A steel stair hangs from a platform that can be raised, and its foot rolls along the floor. Two of these parts form the hinge at the top.

With the hinge pin's axis as datum:
- The platform's edge beam has an upright steel face 80 mm away. It extends from 68 mm below the axis to 132 mm above, with 7.5 mm corner radii.
- The pin's shoulder is 24.7 mm in diameter.
- Between the pin's head and the stair's side there are 21 mm for this part.
- The stair swings between about 45° and 52° as the platform moves, a few times a week.
- Worst load: 5 kN downward on one side, from the stair and the people on it.
- Painted; 80 a year.

Slow, rare movement needs no bush: the pin can turn directly in the steel. A 20 mm plate fills the 21 mm space with half a millimetre free on each side. Bearing pressure is 5000 / (24.7 x 20) = 10 N/mm².

The lug is S235, cut flat from plate and welded edge-on to the beam. It widens from 60 mm just beyond the pin to 140 mm at the weld, from 50 mm below the axis to 90 mm above. This keeps the weld on the beam's flat face, clear of both rounded corners. Bending there is only 5000 x 80 / (20 x 140²/6) = 6 N/mm².

The nose ends 30 mm beyond the axis with its corners cut off, so it stays small beside the swinging stair.

The 25 mm hole is drilled after cutting, for a rounder bore than the cut would leave, and gives the pin 0.3 mm of play.

CAD program (CadQuery, mm):

```python
"""Stair lug."""

import cadquery as cq

PLATFORM_X = 1950
STAIR_AT = (2030, 2815, 4410)
STAIR_PIN = 25

# A plate cut to an outline.
result = (
    cq.Workplane("XZ")
    .polyline([
        (PLATFORM_X - STAIR_AT[0], -50),
        (15, -30),
        (30, -15),
        (30, 15),
        (15, 30),
        (PLATFORM_X - STAIR_AT[0], 90),
    ])
    .close()
    .moveTo(0, 0)
    .circle(STAIR_PIN / 2)
    .extrude(10, both=True)
)
```
